Please design the beam that joins the front and rear corner nodes of our spraying drone, one on each side of the tank. We need 1,000 a year.

Datum is the beam's middle: x along it, z up.
- The nodes' shoulders stand at x = ±121. From each, a spigot 16.2 wide, 46.2 high and 25 long reaches in, with 3.1 mm corners and M5 threads above and below, 7 and 18 mm from the shoulder.
- Two arm clips sit on the outer face, with M3 screws at x = -34.5, -25.5, 47.5 and 56.5, all at z = -10.
- Two 7 mm tank sleeves cross the beam at x = -75 and 22, z = -19.2.
- Conduits of 14, 10 and 7 mm run through it lengthways.
- The tank's flank is 14 mm inboard of the axis.

The worst load is 101 N m of upright bending near the middle. Expect fertiliser spray and daily washing.

The conduits need a hollow beam and the bending needs height, so I take stock 50 x 20 x 2 mm box section in 6061-T6, sawn to 242 mm and black anodised. It leaves 4 mm to the tank. At the tank-sleeve holes the stress is about 40 MPa, far below yield.

The inside of stock section varies too much for a glued joint. Each end is therefore milled to 16.4 x 46.4 mm, 26 mm deep. That leaves a 0.1 mm glue line round the spigot and 1 mm beyond its end. Holes of 5.5 mm above and below take the M5 screws.

A 2 mm wall is thin for an M3 thread, so the clip holes are 5 mm, for rivet nuts. The sleeves get 7.2 mm holes. All side holes go through both walls, so one piece serves left and right and a single drilling jig is enough. The inner clip holes stay empty. Spray and wash water gets in through them, and without a drain only the 0.1 mm gap round the tank sleeves would let it out. The bottom wall therefore has two 5 mm drain holes midway across, at x = 0 and 70. One is not enough, as the sleeve at x = 22 lies only 0.3 mm above that wall and dams the water from the rear clip holes. The stress at the drain holes is at most about 36 MPa.

The model, in FreeCAD:

```python
"""Side beam, drawn about its middle. The constants that end in _Z, and the clip screws' z, are heights above the floor; the beam's middle is at BEAM_Z."""

import FreeCAD as App
import Part
from FreeCAD import Vector

SIDES = (-1, 1)  # left and right, or front and rear
FRONT_ARM_Z, REAR_ARM_Z = 329, 381  # the rear arms fold over the front ones, with room for an unlatched arm's droop
BEAM_W, BEAM_H, BEAM_WALL, BEAM_Z = 20, 50, 2, 365  # stock box section 50 x 20 x 2
SIDE_BEAM_END = 121
BEAM_SEAT = (16.4, 46.4)
BEAM_SEAT_R = 3.2
SPIGOT_LENGTH = 25
SPIGOT_SCREWS = (7, 18)
TANK_SCREW_XS = (-75, 22)
TANK_SCREW_Z = 345.8
TANK_SLEEVE_D = 7
RIVET_NUTS = {3: (5, 7), 4: (6, 9)}  # by thread: hole, and length as set
CLIP_XS = (-30, 52)
CLIP_SCREW_DROP = 26
CLIP_SCREW_PITCH = 9
DRAIN_D, DRAIN_XS = 5, (0, 70)  # one on each side of the rear tank sleeve, which dams the water
CLEARANCE = {3: 3.4, 4: 4.5, 5: 5.5, 6: 6.6}


def bore(at, along, d, depth):
    """A hole of full diameter to depth."""
    return Part.makeCylinder(d / 2, depth, Vector(*at), Vector(*along))


def bar(x, length, width, height, radius=0):
    """A bar along X with its middle at x, its long edges rounded to radius."""
    box = Part.makeBox(length, width, height, Vector(x - length / 2, -width / 2, -height / 2))
    if radius:
        box = box.makeFillet(radius, [e for e in box.Edges if e.BoundBox.XLength > length / 2])
    return box


def box_section(length):
    """Along X, about its middle, with a milled seat for a spigot in each end."""
    beam = bar(0, length, BEAM_W, BEAM_H, 1)
    beam = beam.cut(bar(0, length, BEAM_W - 2 * BEAM_WALL, BEAM_H - 2 * BEAM_WALL))
    for end in SIDES:
        beam = beam.cut(bar(end * length / 2, 2 * (SPIGOT_LENGTH + 1), *BEAM_SEAT, BEAM_SEAT_R))
    return beam


def beam_end_bores(end):
    return [bore((way_x * (end - inset), 0, up * BEAM_H / 2), (0, 0, -up), CLEARANCE[5], BEAM_WALL + 2) for way_x in SIDES for inset in SPIGOT_SCREWS for up in SIDES]


def clip_screw_points():
    """As x and z: the front arm's clip hangs from its screws, the rear arm's stands on them."""
    heights = (FRONT_ARM_Z + CLIP_SCREW_DROP, REAR_ARM_Z - CLIP_SCREW_DROP)
    return [(x + side * CLIP_SCREW_PITCH / 2, z) for x, z in zip(CLIP_XS, heights) for side in SIDES]


def side_beam_bores():
    """The side holes are drilled in both walls, so that one piece serves both sides; the drains only in the bottom wall."""
    spots = [(x, z, RIVET_NUTS[3][0]) for x, z in clip_screw_points()] + [(x, TANK_SCREW_Z, TANK_SLEEVE_D + 0.2) for x in TANK_SCREW_XS]
    drains = [bore((x, 0, -BEAM_H / 2), (0, 0, 1), DRAIN_D, BEAM_WALL + 2) for x in DRAIN_XS]
    return beam_end_bores(SIDE_BEAM_END) + drains + [bore((x, side * BEAM_W / 2, z - BEAM_Z), (0, -side, 0), d, BEAM_WALL + 2) for x, z, d in spots for side in SIDES]


beam = box_section(2 * SIDE_BEAM_END)
beam = beam.cut(side_beam_bores())

result = beam.removeSplitter()
Part.show(result)
```
